Near the wrist, a robot's sleeve has to keep the shape of a forearm although the skeleton inside is square. A spacer between the two is wanted.

Sizes are from the forearm's axis:
- The skeleton ends in a bearing block 46.5 mm square and 9 mm long. The spacer is pushed over it from the hand's end.
- The sleeve's inside is 76 mm across here, and its hem is taped down.
- A 3 mm lead passes 27 mm from the axis, on the side away from the elbow's crook. Just beyond, it winds round the wrist as the hand rolls through 160 degrees, so it needs some play sideways.
- Only the cloth's weight acts, and a knock from outside should be cushioned.
- Two are needed a year, for indoor use.

A round outside on a square inside is simple to cut from flat foam on the laser, and foam also gives the cushioning.

The outside radius is 38 mm, to fill the sleeve. The square hole fits the 46.5 mm block, which keeps the ring from turning when the cloth is pulled. The block's corners reach 32.9 mm from the axis, so the foam is 5 mm thick at its thinnest there.

On the side away from the crook, a slot 10 mm wide opens from the hole and ends 32 mm out. The lead lies in it with 3.5 mm free on either side, and 6 mm of foam still closes the rim outside it. At 10 mm thick the ring covers the whole length of the block. A spot of adhesive holds it.

The part in CadQuery (millimetres):

```python
"""Wrist ring."""

import cadquery as cq

SERVO = (46.5, 28.5, 34)
LEAD_D = 5
RING_T = 10
WRIST_RING = (140, 38)
FOREARM_BONE_Z = (SERVO[1] / 2, SERVO[1] / 2 + 9)
WRIST_LEAD_R = 27
radius = WRIST_RING[1]
opening = 2 * FOREARM_BONE_Z[1]
lead = WRIST_LEAD_R
x = 0

slot = (
    cq.Workplane("XY")
    .center(x, -lead / 2)
    .slot2D(lead + 2 * LEAD_D, 2 * LEAD_D, 90)
    .extrude(RING_T)
)

result = (
    cq.Workplane("XY")
    .circle(radius)
    .rect(opening, opening)
    .extrude(RING_T)
    .cut(slot)
)
```
